Design the raised cover over the battery opening of a bomb disposal robot's hull. It also carries the containment drum and the operator's switches. Datum: deck's top face at the opening's centre; x to the rear, mm.

- Four posts with M8 threads at (±285, ±274); their tops, 88.5 above the deck, meet your underside.
- A steady frame lies under your top: two beams 20 wide at x = ±205, running to y = ±285, 60 deep. It takes the drum's weight and any blast.
- The drum bolts down at (±164, ±164) into nuts with Ø14 spigots.
- Eight devices to IEC 60947-5 (22.3 holes) in the face at +y; their locknuts are 31 across corners, one body is Ø46 and they reach in 50.
- A ledge 15 wide and 2 thick is welded all round inside your skirt, its underside 6.5 above the deck. Under it lies closed-cell foam 12 wide and 10 high when free, which seals on the deck.
- Neighbouring plates begin at x = -324 and 365; the deck ends at y = ±332.

Rain and hosing, IP65. 20 a year.

With the frame below taking the drum's load, this part is mainly a weather cover, so thin sheet will do. I fold one pan from 1.5 mm 5052-H32, 630 x 600 x 88 mm. Laser and press brake need no tool of its own at 20 a year.

The length leaves 9 mm to the plate in front. The skirt stops 2 mm above the deck, so the pan comes down on its posts and not on its edge. The skirt only sheds water: the seal is the foam under the ledge inside, squeezed from 10 to 6.5 mm. The four corners are left open by 4.5 mm, which lets all sides fold freely; sealant fills and rounds them afterwards.

The eight device holes stand in one row at 68 mm pitch. That puts each beam midway between two devices, and even the Ø46 body at x = 170 clears its beam by 2 mm. The row is 42 mm above the deck.

Four 8.5 mm holes take the post screws, with a bonded seal under each head, and four of 14.3 mm place the drum's nuts, which are welded in all round.

The part in CadQuery (millimetres):

```python
"""Plinth. A folded pan with its top on z = 0; its corners are filled and rounded with sealant."""

import cadquery as cq

DECK_Z = 478
BEND = 1.5  # inside radius of bent sheet, in thicknesses
GASKET_T = 2  # squeezed foam under the neighbouring plates, not this part's seal
PLATE_Z = DECK_Z + GASKET_T  # lower edge of the skirt, level with the undersides of the neighbouring plates
MIDDLE_LENGTH, MIDDLE_WIDTH = 630, 600
MIDDLE_SCREW = (285, 274)
NUT_SPIGOT = 14
PLINTH_H, PLINTH_T = 88, 1.5
PLINTH_Z = PLATE_Z + PLINTH_H
PANEL_HOLE = 22.3
PANEL_Z = 520
PANEL_PITCH = 68
PANEL = {"Tether socket": 25, "X-ray key": 45, "Beam lamp": 50, "Warning lamp": 40, "Stop button": 50, "Key switch": 45, "Isolator": 42, "Charging socket": 30}
PANEL_X = {name: (k - (len(PANEL) - 1) / 2) * PANEL_PITCH for k, name in enumerate(PANEL)}
DRUM_BOLT = (164, 164)
PLINTH_RELIEF = (BEND + 1) * PLINTH_T + 0.75


def pan(plane, half, reach):
    """A sheet bent down at both sides, reaching equally far to either side of the plane."""
    inner = BEND * PLINTH_T
    outer = inner + PLINTH_T
    return (
        cq.Workplane(plane)
        .moveTo(half, -PLINTH_H)
        .vLineTo(-outer)
        .tangentArcPoint((-outer, outer))
        .hLineTo(-half + outer)
        .tangentArcPoint((-outer, -outer))
        .vLineTo(-PLINTH_H)
        .hLine(PLINTH_T)
        .vLineTo(-outer)
        .tangentArcPoint((inner, inner))
        .hLineTo(half - outer)
        .tangentArcPoint((inner, -inner))
        .vLineTo(-PLINTH_H)
        .close()
        .extrude(reach, both=True)
    )


x, y = MIDDLE_LENGTH / 2, MIDDLE_WIDTH / 2
plinth = pan("XZ", x, y - PLINTH_RELIEF).union(pan("YZ", y, x - PLINTH_RELIEF))

for (hole_x, hole_y), d in ((MIDDLE_SCREW, 8.5), (DRUM_BOLT, NUT_SPIGOT + 0.3)):
    plinth = plinth.cut(
        cq.Workplane("XY")
        .rarray(2 * hole_x, 2 * hole_y, 2, 2)
        .circle(d / 2)
        .extrude(-PLINTH_T)
    )

plinth = plinth.cut(
    cq.Workplane("XZ", origin=(0, y, PANEL_Z - PLINTH_Z))
    .pushPoints([(px, 0) for px in PANEL_X.values()])
    .circle(PANEL_HOLE / 2)
    .extrude(PLINTH_T)
)

result = plinth
```
